Design the open-topped reservoir for a benchtop chiller's water and glycol loop. It collects air from the returning coolant and keeps the pump flooded. Coolant is at 10 to 45 °C and room pressure.

Datum: centre of the underside, on a flat deck; y towards the pump, z up.

- Hold 60 ml at least, after 4 ml taken up by the lid's tongue and fittings.
- Two M3 studs stand in the deck at x = ±46, y = 0, and reach z = 13.8.
- Hoses of 4 mm bore lie along y at z = 7: return at x = −30, pump suction at x = 10. They end at y = 22.5, each with a clamp 5 mm wide at its end.
- A PP lid closes the top at z = 28 for good. Its tongue, 77.6 × 39.6 mm and 2 mm deep, needs 0.3 mm of interference per side to melt into.
- A level switch hangs from the lid to z = 6.
- Room: x ±57, y −23 to +43 mm.
- No leaks; electronics are near.
- 1,000 a year.

PP withstands water and glycol and welds to the PP lid. Injection moulding forms the vessel, hose barbs and mounting bosses in one piece, so the only seam is at the lid.

The mouth is 77 × 39 mm, which gives the tongue its 0.3 mm per side. With 26 mm of depth the tank holds about 77 ml, or 73 ml with the tongue and fittings in. Its floor lies 4 mm below the level switch. Walls stay between 1.8 and 2.2 mm, so they cool evenly.

The mould parts at z = 7, the height of the barbs, and the outside drafts 0.6° both ways from there. The mould's halves form the barbs, since a slide could not pull off over their sharp crests; core pins form the bores. The halves must meet closely there, as flash across a crest would be a leak path under the hose. Each crest is 5 mm across, for a 4 mm hose, and starts 6 mm from the wall, so the clamp sits behind it.

The bosses end at the parting height and release downward. Their 3.4 mm holes clear the studs. About 11 ml lies below the ports and can't be pumped out, which I accept.

The part in build123d (millimetres):

```python
"""Tank. 77 ml to the brim; the mould parts at the height of the barbs"""

from build123d import *

M3_CLEAR = 3.4
FILL_Y = 29
TANK, TANK_H, TANK_R, WALL, DRAFT = (81, 43), 28, 7, 2, 0.6
TANK_STUDS, TANK_PORTS, PORT_H = [(-46, FILL_Y), (46, FILL_Y)], (-30, 10), 7
BARB_L = 11
BARB_BORE = 2.5
COLLAR_H = 0.8
BARB = [(2.1, 6), (2.5, 6), (2.5, 6.5), (1.8, BARB_L)]  # radius, height
UP = (Align.CENTER, Align.CENTER, Align.MIN)
CUT = Mode.SUBTRACT


def turned(*profile):
    with BuildPart() as body:
        with BuildSketch(Plane.XZ):
            Polygon(*profile, align=None)
        revolve(axis=Axis.Z)
    return body.part


def barb():
    return turned((0, -1), (3, -1), (3, 0), (BARB[0][0], COLLAR_H), *BARB, (0, BARB_L))


def tank_outline(inset):
    with BuildSketch() as outline:
        RectangleRounded(TANK[0] - 2 * inset, TANK[1] - 2 * inset, TANK_R - inset)
    return outline.sketch


def tank_room():
    with BuildPart() as room:
        with BuildSketch(Plane.XY.offset(TANK_H)):
            add(tank_outline(WALL))
        extrude(amount=WALL - TANK_H, taper=DRAFT)
        fillet(room.edges().group_by(Axis.Z)[0], 1)
    return room.part


TANK_BARBS = [Pos(x, TANK[1] / 2, PORT_H) * Rot(-90, 0, 0) for x in TANK_PORTS]


def tank_bores():
    with BuildPart() as bores:
        with Locations(*TANK_BARBS):
            add(turned((0, -WALL - 1), (BARB_BORE / 2 - 0.15, -WALL - 1), (BARB_BORE / 2, BARB_L + 2), (0, BARB_L + 2)))
    return bores.part


with BuildPart() as tank:
    for reach in (TANK_H - PORT_H, -PORT_H):
        with BuildSketch(Plane.XY.offset(PORT_H)):
            add(tank_outline(0))
        extrude(amount=reach, taper=DRAFT)
    with BuildSketch(Plane.XY.offset(PORT_H)):  # webs of the screw bosses
        Rectangle(2 * TANK_STUDS[1][0], WALL)
    extrude(amount=-PORT_H, taper=DRAFT)
    with Locations(*[(x, 0) for x, _ in TANK_STUDS]):
        Cone(3.7, 3.8, PORT_H, align=UP)
        Hole(M3_CLEAR / 2)
    with Locations(*TANK_BARBS):
        add(barb())
    add([tank_room(), tank_bores()], mode=CUT)

result = tank.part
```
